This plate carries the drive and steering unit in the nose of a warehouse truck. Datum: the steering axis at the plate's underside; x across, y to the rear.

- Below: a slewing bearing, 262 mm outside, eight M10 screws on a 240 mm circle. The gearbox swivels in it.
- Above, on the same axis: the traction motor, 110 mm spigot, four M8 on 194 mm. Its pinion runs in the swivelling gearbox.
- Above, at x −162.5: the steering motor, 56 mm spigot, four M6 on 104 mm. Its pinion meshes with a gear on the bearing.
- An M12 sensor at x 98, y −98.
- Passage for two 16 mm and four 5 mm leads near x −185, y 110, and one 5 mm lead near x 110, y 130.
- Edges: outer skirt at x 165, its front an arc of 1,790 mm inside radius, foremost at x −225, y −185, its corner of 160 mm inside radius; bulkhead at y 155; next deck at x −245.
- Load: 5.6 kN upward, and 3.5 kN of braking at the floor, 342 mm below.
- 1,200 a year.

Three axes must agree here: bearing, traction motor and steering motor. If the first two are out of line, the motor's pinion runs off centre in the gearbox. If the third is off, the steering gears bind or rattle.

The blank is laser-cut from 20 mm S355, with its outline following the skirt. A 3 mm deep recess of 262.05 mm and both motor spigot holes are then milled in one set-up, so their positions do not depend on the laser or on re-clamping.

Braking tilts the bearing with 3.5 kN × 0.342 m = 1.2 kN m. The most heavily loaded of eight screws on 240 mm takes about 4 × 1,200 / (8 × 0.24) = 2.5 kN, light work for M10. They pass through the 17 mm left above the recess into the bearing.

The motors screw into tapped holes from above. A 90 × 40 mm slot and a 16 mm hole pass the leads. The edges are welded to skirt, bulkhead and deck before the recess and the spigot holes are milled, from below. The bulkhead's weld runs 24 mm from the recess, where the bearing has only 0.05 mm of play, and would pull a finished seat out of true.

CAD program (CadQuery, mm):

```python
"""Drive plate, with its underside on z = 0. x runs from the truck's middle and y from its nose, so the steering axis stands at DRIVE_AT."""

from math import cos, radians, sin, sqrt, tan
import cadquery as cq

HALF = 400
NOSE_R, NOSE_CORNER_R, NOSE_SWEEP, NOSE_END = 1800, 170, 7.5, 350
SKIRT_T = 10
DRIVE_AT = (225, 195)
DRIVE_PLATE_T = 20
DECK_SPLIT = -20
SLEW_D = (200, 262)
SLEW_SCREW_CIRCLE = 240
SLEW_RECESS = 3
MODULE = 2.5
RING_TEETH = 112
PINION_TEETH = 18
MOTOR_PILOT = 110
MOTOR_SCREW_CIRCLE = 194
STEER_PILOT = 56
STEER_SCREW_CIRCLE = 104
HOME_SWITCH = (138, -45)
POWER_WAY = (40, 305, 90, 40)
LASER_WAYS = [(335, 325), (-335, 325)]
LASER_WAY_D = 16


def polar(r, angle, about=(0, 0)):
    return about[0] + r * cos(radians(angle)), about[1] + r * sin(radians(angle))


def ring_of(d, count, start=0, about=(0, 0)):
    return [polar(d / 2, start + 360 * k / count, about) for k in range(count)]


GEAR_CENTRES = MODULE * (RING_TEETH + PINION_TEETH) / 2
STEER_AT = (DRIVE_AT[0] - GEAR_CENTRES, DRIVE_AT[1])
HOME_AT = polar(*HOME_SWITCH, DRIVE_AT)

MOTOR_SCREWS, STEER_SCREWS = ring_of(MOTOR_SCREW_CIRCLE, 4, 45, DRIVE_AT), ring_of(STEER_SCREW_CIRCLE, 4, 45, STEER_AT)


def drive_plate_blank():
    # The nose and its corner keep their centres when set in by the skirt
    nose_r, corner_r = NOSE_R - SKIRT_T, NOSE_CORNER_R - SKIRT_T
    side = HALF - SKIRT_T
    apex = NOSE_R - NOSE_R / cos(radians(NOSE_SWEEP))
    corner_y = apex + HALF * tan(radians(NOSE_SWEEP))
    turn = 90 - NOSE_SWEEP
    corner_at = (HALF - NOSE_CORNER_R, corner_y + NOSE_CORNER_R * tan(radians(turn / 2)))

    plate = (
        cq.Workplane("XY")
        .moveTo(DECK_SPLIT, NOSE_R - sqrt(nose_r**2 - DECK_SPLIT**2))
        .threePointArc((0, SKIRT_T), polar(nose_r, -turn, (0, NOSE_R)))
        .lineTo(*polar(corner_r, -turn, corner_at))
        .threePointArc(polar(corner_r, -turn / 2, corner_at), (side, corner_at[1]))
        .lineTo(side, NOSE_END)
        .lineTo(DECK_SPLIT, NOSE_END)
        .close()
        .extrude(DRIVE_PLATE_T)
    )
    for d, points in (
        (MOTOR_PILOT, [DRIVE_AT]),
        (STEER_PILOT, [STEER_AT]),
        (11, ring_of(SLEW_SCREW_CIRCLE, 8, 22.5, DRIVE_AT)),
        (12, [HOME_AT]),
        (8, MOTOR_SCREWS),
        (6, STEER_SCREWS),
        (LASER_WAY_D, LASER_WAYS[:1]),
    ):
        plate = plate.pushPoints(points).circle(d / 2).cutBlind(DRIVE_PLATE_T)

    x, y, wide, high = POWER_WAY
    duct = cq.Sketch().rect(wide, high).vertices().fillet(min(wide, high) / 2 - 2).reset()
    return plate.pushPoints([(x, y)]).placeSketch(duct).cutBlind(DRIVE_PLATE_T)


result = (
    drive_plate_blank()
    .pushPoints([DRIVE_AT])
    .circle((SLEW_D[1] + 0.05) / 2)
    .cutBlind(SLEW_RECESS)
)
```
